The base plate under a polishing pad is held by countersunk screws, some of them right below the wafers' track. This part fills the pocket above one screw, so that the plate's face is whole.

- Pocket: 16 mm across and 4 mm deep, in a plate of grey iron GJL-300.
- Screw below: M6, its head level with the pocket's floor, with a 4 mm hexagon socket.
- The plate is faced with the part in place, to a flatness of 0.015 mm. The part must cut and wear as the plate does, and must not lift or turn.
- The screw can be reached with its key while the part is in place.
- The part can be drawn out from above when the plate is changed.
- Mounting wax is at hand in every shop that uses the machine.
- 26 per machine, 1,040 a year.

For a plug to disappear in a faced surface it must be the same metal, so it is grey iron GJL-300 too. I turn it from continuously cast bar, tap it and part it off, which is quick work for 1,040 a year.

It is 16.02 mm across, 0.02 mm more than the pocket, and holds by this press fit alone. Over its lowest millimetre it tapers to 15.4 mm, so that it enters straight. It is 4 mm high, as deep as the pocket, and its top is finished together with the plate.

One M6 hole through the middle does two jobs. The 4 mm key measures 4.6 mm over its corners and passes the thread's core of about 5 mm; an M5 thread would be too narrow. To remove the plug, an M6 screw is driven through it. This is wider than the socket below, so it bears on the screw's head and jacks the plug out. Wax fills the hole.

CAD program (CadQuery, mm):

```python
"""Lap plug. A key reaches the screw through its M6 hole, and a jacking screw there draws it out. The hole is stopped with mounting wax."""

import cadquery as cq

LAP_SUNK = 4
LAP_PLUG_D = 16
LAP_PLUG_THREAD = (6, 1)
GRIP = 0.02  # interference of the plug in its pocket

d = LAP_PLUG_D + GRIP
plug = (
    cq.Workplane("XZ")
    .polyline([(0, 0), (d / 2 - 0.3, 0), (d / 2, 1), (d / 2, LAP_SUNK), (0, LAP_SUNK)])
    .close()
    .revolve(360, (0, 0), (0, 1))
    .faces(">Z")
    .workplane(origin=(0, 0, LAP_SUNK))
    .hole(LAP_PLUG_THREAD[0])
)

result = plug
```
